This is the floor of a robot's see-through controller, a stack 84 × 44 mm with fully round ends. The plate closes it from below and carries it on the robot.

From the stack's centre:
- M2 threaded spacers above the plate at (−22.5, 18), (35.8, 9.1), (−32.4, −13.3) and (26.2, −17.1).
- M3 posts below it at (−33, 0), (33, 0), (16, 16) and (−16, −16).
- A socket, 10.2 × 5.1 mm, that dips into the plate at (15, −13).
- A 20 mm loudspeaker stuck on top at (19.5, 2), sounding downward; its adhesive rim is 1.6 mm wide.

The plate has 2 mm of height. Pupils lift the 205 g robot by the controller. They should be able to see in. 5,000 a year, and the layout may still change.

Clear 2 mm acrylic, laser-cut, shows the inside and needs no tool, so a changed layout costs only a new file. Everything is a through cut.

The load is small: 2 N shared by four posts. Screw holes are 2.3 mm for M2 and 3.3 mm for M3, which leaves room for scatter in the stack. The socket's opening is 11.7 × 6.6 mm, 0.75 mm clear all round, with rounded corners because acrylic cracks from sharp ones.

The speaker's free cone is 20 − 2 × 1.6 = 16.8 mm across. Four slots 2 mm wide lie within it, the middle two 14 mm long and the outer two 8.5 mm, and stay 0.6 mm off the adhesive. They open 87 mm², about 39% of the cone's area, and leave 2 mm webs between them.

The part in OpenSCAD (millimetres):

```openscad
// Base plate.

$fn = 96;

PITCH = 2.54;  // of the socket's contacts, 4 x 2
M2_CLEAR = 2.3;
M3_CLEAR = 3.3;
CASE_W = 84;
CASE_D = 44;
SUPPORT_HOLES = [[-33, 0], [33, 0], [16, 16], [-16, -16]];  // for the M3 posts: at the two ends, and near the long edges
THIN = 2;
CASE_SCREW_R = 18.2;  // from the centre of each round end

function case_screw(side, angle) = [
    side * (CASE_W - CASE_D) / 2 + CASE_SCREW_R * cos(angle),
    CASE_SCREW_R * sin(angle)
];

CASE_SCREWS = [case_screw(-1, 98), case_screw(1, 30), case_screw(-1, 227), case_screw(1, -70)];
LINK_AT = [15, -13];
SPEAKER_AT = [19.5, 2];
GRILLE = [[-6, 8.5], [-2, 14], [2, 14], [6, 8.5]];  // each slot's place and length

module slot(length, width) {
    hull()
        for (side = [-1, 1])
            translate([side * (length - width) / 2, 0])
                circle(d = width);
}

module rounded_rectangle(size, r) {
    offset(r = r)
        square([size.x - 2 * r, size.y - 2 * r], center = true);
}

module case_outline(hole_d = M2_CLEAR) {
    difference() {
        slot(CASE_W, CASE_D, $fn = 192);
        for (at = CASE_SCREWS)
            translate(at)
                circle(d = hole_d);
    }
}

linear_extrude(height = THIN)
    difference() {
        case_outline();
        for (at = SUPPORT_HOLES)
            translate(at)
                circle(d = M3_CLEAR);
        translate(LINK_AT)
            rounded_rectangle([4 * PITCH + 1.5, 2 * PITCH + 1.5], 0.5);  // for the link socket
        for (g = GRILLE)
            translate([SPEAKER_AT.x + g[0], SPEAKER_AT.y])
                rotate(90)
                    slot(g[1], THIN);
    }
```
